We need a fixed counterweight for the tail of a camera crane's jib, worth at least 25 N m about the lift axis.

It goes on a 16 mm bar, 746 mm from that axis, and lies flat against the beam's side. An end screw with a 24 mm washer clamps it there. The bar's end stands 19.7 mm out from the beam, so the weight must be thicker than that. There are 22 mm between the beam and a fork that swings past it, and the weight must not touch the fork. A pivot pin with a 27 mm collar also crosses this gap, 54 mm further out than the bar.

It stays on the crane for good, in view, in a dry studio. Twelve a year.

The moment fixes the mass: 25 / (9.81 × 0.746) = 3.4 kg. In a 22 mm gap that calls for a dense material, so I use S235 plate, 20 mm thick, which leaves 2 mm to the fork. In aluminium the same thickness would need nearly three times the area.

A 175 mm disc with its two holes weighs about 3.6 kg and gives 27 N m. It is laser-cut, and the bar's hole is then drilled in a jig.

The centre hole is 16.5 mm, an easy fit on the bar, because the clamp and not the fit holds the disc. At 20 mm the disc stands only 0.3 mm proud of the bar's end. Hot-rolled plate can come half a millimetre thin, and the washer would then land on the bar and leave the disc loose. So the plate must measure 20 to 20.5 mm before it is cut, which still leaves at least 1.5 mm to the fork. The second hole, 54 mm out, is 29 mm wide and clears the pin's collar by 1 mm all round. It leaves 19 mm of steel to the rim and keeps the disc from turning far. Grey paint protects the steel.

The part in CadQuery (millimetres):

```python
"""Trim disc."""

import cadquery as cq

REAR_ARM = 800
WEIGHT_ARM = 746
WEIGHT_D = 175
TRIM_T = 20
BAR_SPIGOT = 16

result = (
    cq.Workplane("XY")
    .circle(WEIGHT_D / 2)
    .extrude(TRIM_T)
    .faces(">Z")
    .workplane(origin=(0, 0, TRIM_T))
    .hole(BAR_SPIGOT + 0.5)
    .pushPoints([(REAR_ARM - WEIGHT_ARM, 0)])
    .hole(29)  # the tail's pivot pin passes through
)
```
